At the end of a wet bench's gooseneck faucet, this piece joins the rigid pipe to a soft hose that hangs into the sink.

- Above: PP pipe, 20 mm outside, 14 bore, pointing straight down. To be welded, with 14 mm of insertion as on the bench's other pipe joints.
- Below: PFA hose, 16 outside, 13 bore, warmed and pushed on by hand.
- DI water. If the hose is kinked shut, the full supply peak of 4 bar acts on the joint.
- The hose is moved about by hand every day.
- No metal, no glue, no pockets that hold water.
- 20 a year.

Kinked at 4 bar, the water pushes the hose off with 0.4 MPa x 133 mm² = 53 N. So it gets a long stem: 33 mm, of which 26 at 13.1 mm diameter, with one barb of 13.6 near the tip. The hose shrinks onto it as it cools. Whether that grip holds without a clamp must be tested.

The piece is turned from PP bar, which welds to the pipe, and is drilled from both ends. The upper socket is 20 mm wide and 14 deep in a body of 30, which leaves 5 mm of wall, and 3.5 mm at the chamfered mouth where the weld runs.

A cone leads down to a 17 mm shoulder, where the 16 mm hose stops and sits almost flush. The 8 mm bore runs straight through and leaves the stem 2.5 mm of wall. The flat 3 mm ledge round its top can still hold a film of water. The tip tapers to 11.5 mm to start the hose.

The model, in build123d:

```python
"""Spout."""

from build123d import *

PIPE_D = 20
SOCKET = 14
SPOUT_Z = 1112
HOSE_Z = 1075
HOSE_D = 16
HOSE_BORE = 13
HOSE_BARB = HOSE_BORE + 0.6
SPOUT_D, SPOUT_BORE, SPOUT_SHOULDER, SPOUT_NECK, SPOUT_TIP = 30, 8, -16, -26, -70


def turn(*profile, mode=Mode.ADD):
    """Revolves a closed profile of (diameter, z) about z."""
    with BuildSketch(Plane.XZ) as section:
        Polygon(*[(d / 2, z) for d, z in profile], align=None)
    revolve(section.sketch, Axis.Z, mode=mode)


def turned(*profile):
    with BuildPart() as part:
        turn(*profile)
    return part.part


tail, seat = HOSE_BORE + 0.1, HOSE_Z - SPOUT_Z

result = turned((PIPE_D, SOCKET), (SPOUT_D - 3, SOCKET), (SPOUT_D, SOCKET - 3), (SPOUT_D, SPOUT_SHOULDER), (PIPE_D, SPOUT_NECK), (HOSE_D + 1, seat), (tail, seat),
              (tail, SPOUT_TIP + 7), (HOSE_BARB, SPOUT_TIP + 7), (HOSE_BARB, SPOUT_TIP + 6), (HOSE_BORE - 1.5, SPOUT_TIP),
              (SPOUT_BORE, SPOUT_TIP), (SPOUT_BORE, 0), (PIPE_D, 0))
```
